Outdoors on the lawn's edge, a robotic mower drives nose first into its charging dock. Design the dock's base. Datum: ground under the dock's tower, mower arriving from +x, mm.

The mower's castors, 63 across and 32 wide, run at y ±191, carry 30 N each and may push with 65 N each until the motors stop. They must come to rest with their fronts near x 170, and a castor up to 40 off line must still be led in. The mower's blade guard hangs as low as 21 above the castors' footing, and lower toward the drive wheels.

The tower's hood, 226 wide, is screwed from below at (−52, ±70), z 154. Two contact strips, 28 high, are bolted upright at y ±11, with M4 at x −40 and −28, z 107, and reach out through the hood's front to the mower's charging pins. A circuit board, 46 × 96, is screwed at (−76, ±43), z 18. Garden pegs hold the dock down. 10,000 a year.

The base lies on wet soil and gets trodden on, so it is PP, which is tough and takes up no water, in an impact grade stabilised against sunlight, injection moulded as one piece with its chocks, towers and fins.

The floor is a 3 mm skin, 10 mm high over a grid of ribs. It falls toward the mouth, so the castors climb a low ramp. Chocks at x 167 rise to 28, which is about 19 above the footing and under the guard's 21. Three gussets behind each take the castor's push. From their inner ends ribs run toward the mouth, the last 63 mm slanting inward, and turn a stray castor outward. They drop to 16 there, because the guard hangs lower toward the drive wheels.

Two hollow towers bring the hood's screws up to 154. Two upright fins carry the contact strips, joined by a cross wall that closes the hood's front up to z 124, but for a notch in its middle, 28 wide and open from z 91 up, through which the strips pass. The bolt holes run sideways, so they are drilled afterwards. Two 12 mm holes near the mouth take the pegs.

The model, in CadQuery:

```python
"""Dock plate."""

import math
import cadquery as cq

WALL, DRAFT, RIB_DRAFT = 3, 1, 0.6
SIDES = (-1, 1)  # left, right
DOCK_EDGE = ((272, 227), (215, 225), (124, 211), (38, 185), (-45, 143), (-100, 92), (-118, 0))
DOCK_MOUTH, DOCK_H, RAMP_FROM, RAMP_END_H = 292, 10, 160, 5
CHOCK, CHOCK_H, GUIDE_H, CHOCK_END_H = ((167, 198), (167, 131), (220, 131), (283, 96)), 28, 26, 16  # the slanted ribs turn a stray castor outward, until both of the mower's charging pins meet their contact strips
GUIDE_GUSSETS = (190, 211)
PEG_HOLES = ((247, 216),)
HOOD_Y, HOOD_LEAN, HOOD_WALL = 113, 2.5, 3.5
FACE_X, FACE_Z = -12, 124
DOCK_TOWERS = ((-52, 70, 154),)
FIN_Y = 9.5
CONTACT_H = 28
CONTACT_BOLTS = (-40, -28)
CONTACT_Z = 107  # as high as the mower's charging pins stand with the castors up on the plate
FIN_END = -46
DOCK_BOARD_X = -76
DOCK_BOARD_Z = 18
DOCK_BOARD_HOLES = [(0, -43), (0, 43)]
PILOT = {4.2: 3.2, 2.9: 2.25, 2.2: 1.7}  # cored holes for thread-forming screws


def tan(degrees):
    return math.tan(math.radians(degrees))


def both(places):
    """The places, and their mirror images across the middle plane."""
    return [(x, s * y, *rest) for x, y, *rest in places for s in (SIDES if y else (1,))]


def post(x, y, root, tip, d, draft=DRAFT):
    """A round boss or core pin from height root to tip, d across at its tip."""
    way = math.copysign(1, tip - root)
    h = abs(tip - root)
    return cq.Solid.makeCone(d / 2 + h * tan(draft), d / 2, h, cq.Vector(x, y, root), cq.Vector(0, 0, way))


def rib(a, b, root, tip, t=2, draft=RIB_DRAFT):
    """A straight rib from a to b, t thick at its tip."""
    a, b, grow = cq.Vector(*a), cq.Vector(*b), 2 * abs(tip - root) * tan(draft)
    length = (b - a).Length
    return (
        cq.Workplane(cq.Plane((a + b) * 0.5 + cq.Vector(0, 0, root), b - a, cq.Vector(0, 0, 1)))
        .rect(length + grow, t + grow)
        .workplane(offset=tip - root)
        .rect(length, t)
        .loft(ruled=True)
    )


def across(*profile, half=400):
    """A side view of (x, z) corners, drawn out across the whole width."""
    return cq.Workplane("XZ").polyline(profile).close().extrude(half, both=True)


def tower(x, y, root, tip, inset=0):
    """A hollow screw tower's outside, or with an inset the well that the screw goes up."""
    return post(x, y, root - inset, tip - inset, 15 - 1.6 * inset)


def hood_form(inset):
    """The room between the hood's leaning sides, up past the top of the face."""
    y, z, top = HOOD_Y - inset, DOCK_H - 5, FACE_Z + 1
    y_top = y - (top - z) * tan(HOOD_LEAN)
    return (
        cq.Workplane("YZ")
        .polyline([(-y, z), (y, z), (y_top, top), (-y_top, top)])
        .close()
        .extrude(50, both=True)
    )


def plate_form(inset):
    """The dock's floor as a solid; it falls to a ramp at its mouth."""
    edge = cq.Edge.makeSpline([cq.Vector(x, y, 0) for x, y in [*DOCK_EDGE, *[(x, -y) for x, y in DOCK_EDGE[-2::-1]]]])
    outlines = []
    for z in (-inset, DOCK_H + 1):
        d = inset + z * tan(4)
        points = []
        for k in range(25):
            p, t = edge.positionAt(k / 24), edge.tangentAt(k / 24)
            points.append(cq.Vector(p.x - t.y * d - (d if k in (0, 24) else 0), p.y + t.x * d, z))
        side = cq.Edge.makeSpline(points)
        mouth = cq.Edge.makeThreePointArc(points[-1], cq.Vector(DOCK_MOUTH - d, 0, z), points[0])
        outlines.append(cq.Wire.assembleEdges([side, mouth]))
    return cq.Workplane(obj=cq.Solid.makeLoft(outlines, True)).intersect(
        across((-200, -9), (300, -9), (300, RAMP_END_H - inset), (RAMP_FROM, DOCK_H - inset), (-200, DOCK_H - inset))
    )


def dock_plate_moulding():
    root = DOCK_H - 1
    boards = [(DOCK_BOARD_X + x, y) for x, y in DOCK_BOARD_HOLES]
    middle = plate_form(WALL / 2)

    under = cq.Workplane()
    for x in (-20, 40, 100, CHOCK[0][0], 225):
        under = under.union(rib((x, -240), (x, 240), root, 0))
    for y in (-165, -100, -33, 33, 100, 165):
        under = under.union(rib((-130, y), (262, y), root, 0))
    under = under.intersect(middle)

    face = (
        rib((FACE_X, -HOOD_Y), (FACE_X, HOOD_Y), root, FACE_Z, 2.4, 0.52)
        .intersect(hood_form(HOOD_WALL + 0.4))
        .cut(rib((FACE_X - 4, 0), (FACE_X + 4, 0), FACE_Z + 1, CONTACT_Z - CONTACT_H / 2 - 2, 2 * FIN_Y + 9))
    )

    # they stop the castors, and fall toward the mouth so that the blade guard passes over at its lowest
    chocks = cq.Workplane()
    for side in SIDES:
        path = [(x, side * y) for x, y in CHOCK]
        for a, b in zip(path, path[1:]):
            chocks = chocks.union(rib(a, b, 2, CHOCK_H, 2.4))
        for x, y in path[1:-1]:
            chocks = chocks.union(post(x, y, 2, CHOCK_H, 3.6, RIB_DRAFT))
        x = CHOCK[0][0]
        for y in (CHOCK[0][1] - 3, CHOCK[0][1] - 21, CHOCK[0][1] - 39):
            gusset = rib((x - 14, side * y), (x, side * y), 2, CHOCK_H).intersect(
                across((x - 14, 0), (x - 14, DOCK_H), (x, CHOCK_H - 4), (x, 0))
            )
            chocks = chocks.union(gusset)
        for x in GUIDE_GUSSETS:
            gusset = rib((-9, 0), (0, 0), 2, CHOCK_H).intersect(
                across((-9, 0), (-9, DOCK_H - 2), (0, GUIDE_H - 6), (0, 0))
            )
            chocks = chocks.union(
                gusset.rotate((0, 0, 0), (0, 0, 1), side * 90).translate((x, side * CHOCK[1][1], 0))
            )
    x = CHOCK[0][0]
    chocks = chocks.cut(middle).cut(
        across((x + 3, CHOCK_H), (x + 12, GUIDE_H), (DOCK_MOUTH - 5, CHOCK_END_H), (DOCK_MOUTH - 5, CHOCK_H + 1), (x + 3, CHOCK_H + 1))
    )

    plate = plate_form(0).cut(plate_form(WALL)).union(under).union(face).union(chocks)
    for s in SIDES:
        plate = plate.union(rib((FIN_END, s * FIN_Y), (FACE_X, s * FIN_Y), root, FACE_Z - 1, 2.4, 0.52))
    for x, y in boards:
        plate = plate.union(post(x, y, root, DOCK_BOARD_Z, 6.4))
        plate = plate.cut(post(x, y, DOCK_BOARD_Z + 1, root, PILOT[2.9] - 0.1, 0.5))
    for x, y, z in both(DOCK_TOWERS):
        plate = plate.union(tower(x, y, root, z)).cut(tower(x, y, root, z, WALL))
    plate = plate.cut(cq.Workplane().pushPoints(both(DOCK_TOWERS)).cylinder(8, 2.3))
    return plate.cut(cq.Workplane().pushPoints(both(PEG_HOLES)).cylinder(30, 6))


bolts = (
    cq.Workplane("XZ")
    .pushPoints([(x, CONTACT_Z) for x in CONTACT_BOLTS])
    .circle(2.15)
    .extrude(FIN_Y + 5, both=True)
)

result = dock_plate_moulding().cut(bolts)
```
